- Body of a wafer lifter, lowered through a 54 mm port in a vacuum chamber's floor. Heights are from the floor; angles are seen from below.
- Floor: O-ring 56 x 2.5 round the port; M5 threads on 70 mm at 45°, 135°, 215°, 315°; 4 mm dowel holes on 72 mm at 90° and 270°.
- Seal ring, fitted from below: 30 mm plug with an O-ring, 34 mm rim stopping at +11, locking groove at +18.
- A 39 mm collar travels between -14 and -64.5, in air that must breathe.
- Guide holder: 42 mm, top at -65.5. Its 4 mm pin reaches 23 mm radius at 315°, -104.5. It has an M3 side thread at 0°, -73.
- Joint ring: 42 mm pilot, flange at -114, four M2.5 screws on 47 mm at 0°, 90°, 180°, 270°.
- Load: 160 N axial from the cylinder, 0.8 N m. With the chamber pumped down, the air below also pushes the body up off the floor with about 270 N, which the M5 screws hold. Keep it light.
- 300 a year.

Everything inside enters from below, so the bores grow that way: 30, 40, then 42 mm. That lets me turn the housing from 6061 bar in two chuckings and mill it afterwards. A die casting would need tooling that 300 a year can't repay.

The flange is 80 mm across and 15 thick, with one flat 32.5 mm from the axis. Its underside is a plain land with a circular lay, because the floor holds the O-ring. The barrel is 52 mm outside, which leaves 1 mm all round in the port and a 5 mm wall at the guide holder. The M2.5 threads sit in the middle of that wall.

A ramp from 31.1 to 30 mm leads the ring's O-ring in. The slot for the holder's pin is open at the lower end and leaves 1 mm of wall outside it. A 2 mm hole lets the collar's space breathe.

The part in build123d (millimetres):

```python
"""Housing. Its origin lies on the flange's underside, which seats on the floor. Z points down, so a height of +11 is z = -11; X points to the flange's flat, at 0°."""

import math
from build123d import *

PRESS = 0.03
EDGE = 0.5
PITCH = {2: 0.4, 2.5: 0.45, 3: 0.5, 4: 0.7, 5: 0.8, 6: 1}  # ISO 261 coarse
CLEAR = {2.5: 2.9, 3: 3.4, 4: 4.5, 5: 5.5}  # ISO 273 medium
COUNTERBORE = {3: 6, 4: 7.5}
POINT = 0.3  # height of a drill's point, in diameters
KEY_FIT = 0.01  # play of a key or pin in its slot
FLANGE_D = 80
FLANGE_T = 15
FLANGE_FLAT = 32.5
SPIGOT_D, SPIGOT_H = 39, 10
HOUSING_D, HOUSING_L = 52, 114
SPIGOT_AT = -FLANGE_T - SPIGOT_H
RING_D, RING_SEAT_AT, RING_RAMP, BELLOWS_ROOM_D = 30, -11, (0.55, 1.5), 40  # a ramp (rise, length) leads the ring's O-ring in
HOLDER_D, HOLDER_AT = 42, 65.5
MOUNT_PCD, MOUNT_ANGLES = 70, (45, 135, 215, 315)  # four M5 screws into the floor; the third stands off the pattern, so that it mounts one way only
DOWEL_D = 4
DOWEL_PCD = 72
DOWEL_ANGLES = (90, 270)
RING_SCREW_AT, RING_SCREW_ANGLE = -18, 180
SIDE_SCREW_AT = 73
SIDE_SCREW_SINK = 2.8
VENT_D, VENT_AT = 2, 26.5  # just below the collar at its highest; the guide's shaft, which hangs from the collar, is greased through it
JOINT_PCD, JOINT_ANGLES, JOINT_THREAD_L = 47, (0, 90, 180, 270), 8
CLOCK_ANGLE = 315
CLOCK_R = 23
CLOCK_SLOT_L = 12
HOUSING_OUTSIDE = [(SPIGOT_D, SPIGOT_AT, EDGE), (SPIGOT_D, -FLANGE_T), (FLANGE_D, -FLANGE_T, EDGE), (FLANGE_D, 0, EDGE), (HOUSING_D, 0, EDGE), (HOUSING_D, HOUSING_L, 0.3)]
HOUSING_INSIDE = [(RING_D, SPIGOT_AT, 0.3), (RING_D, RING_SEAT_AT - RING_RAMP[1]), (RING_D + 2 * RING_RAMP[0], RING_SEAT_AT), (BELLOWS_ROOM_D, RING_SEAT_AT),
                  (BELLOWS_ROOM_D, HOLDER_AT), (HOLDER_D, HOLDER_AT), (HOLDER_D, HOUSING_L, 0.3)]


def polar(r, angle, centre=(0, 0)):
    return centre[0] + r * math.cos(math.radians(angle)), centre[1] + r * math.sin(math.radians(angle))


def radial(angle, r, z):
    """A place on a round piece's skin, with Z pointing outward."""
    return Rot(0, 0, angle) * Pos(r, 0, z) * Rot(0, 90, 0)


def section(outside, inside=None):
    """The half section of a turned piece as (diameter, z), with its chamfers cut."""
    corners = outside + (inside or [(0, outside[0][1]), (0, outside[-1][1])])[::-1]
    points = []
    for before, (d, z, *chamfer), after in zip(corners[-1:] + corners, corners, corners[1:] + corners[:1]):
        for other in (before, after) if chamfer else ():
            share = chamfer[0] / math.hypot((other[0] - d) / 2, other[1] - z)
            points.append((d + (other[0] - d) * share, z + (other[1] - z) * share))
        points += [] if chamfer else [(d, z)]
    return points


def half(outside, inside=None):
    """That section as a face, ready to be revolved about Z."""
    return Face(Wire.make_polygon([(d / 2, 0, z) for d, z in section(outside, inside)]))


def drill_depth(d, thread_l):
    """How deep the tap drill's full diameter goes under a blind thread."""
    return thread_l + 1.6 * PITCH[d]


def drilled(d, depth):
    """The room of a drilled hole with its point, going from z = 0 toward -Z."""
    return Solid.revolve(Face(Wire.make_polygon([(0, 0, 0), (d / 2, 0, 0), (d / 2, 0, -depth), (0, 0, -depth - POINT * d)])), 360, Axis.Z)


def tapped(d, thread_l):
    """The room of a blind tapped hole, going from z = 0 toward -Z."""
    return drilled(d - PITCH[d], drill_depth(d, thread_l)).fuse(Solid.make_cylinder(d / 2, thread_l, Plane.XY.offset(-thread_l)))


DOWN = (Align.CENTER, Align.CENTER, Align.MAX)
CUT = Mode.SUBTRACT

with BuildPart() as housing:
    revolve(half(HOUSING_OUTSIDE, HOUSING_INSIDE), Axis.Z)
    split(bisect_by=Plane.YZ.offset(FLANGE_FLAT), keep=Keep.BOTTOM)
    with Locations([polar(MOUNT_PCD / 2, a) for a in MOUNT_ANGLES]):
        Cylinder(CLEAR[5] / 2, FLANGE_T, align=DOWN, mode=CUT)
    with Locations([polar(DOWEL_PCD / 2, a) for a in DOWEL_ANGLES]):
        Cylinder((DOWEL_D - PRESS) / 2, FLANGE_T, align=DOWN, mode=CUT)
    with Locations([(*polar(JOINT_PCD / 2, a), HOUSING_L) for a in JOINT_ANGLES]):
        add(tapped(2.5, JOINT_THREAD_L), mode=CUT)
    with BuildSketch(Plane.XY.offset(HOUSING_L)):
        with Locations(polar(CLOCK_R / 2, CLOCK_ANGLE)):
            SlotCenterToCenter(CLOCK_R, DOWEL_D + KEY_FIT, rotation=CLOCK_ANGLE)
    extrude(amount=-CLOCK_SLOT_L, mode=CUT)
    with Locations(radial(RING_SCREW_ANGLE, SPIGOT_D / 2, RING_SCREW_AT)):
        Cylinder(3 / 2, SPIGOT_D / 2, align=DOWN, mode=CUT)
    with Locations(radial(0, HOUSING_D / 2, VENT_AT)):
        Cylinder(VENT_D / 2, HOUSING_D / 2, align=DOWN, mode=CUT)
    with Locations(radial(0, HOUSING_D / 2, SIDE_SCREW_AT)):
        CounterBoreHole(CLEAR[3] / 2, COUNTERBORE[3] / 2, SIDE_SCREW_SINK, HOUSING_D / 2)

result = housing.part
```
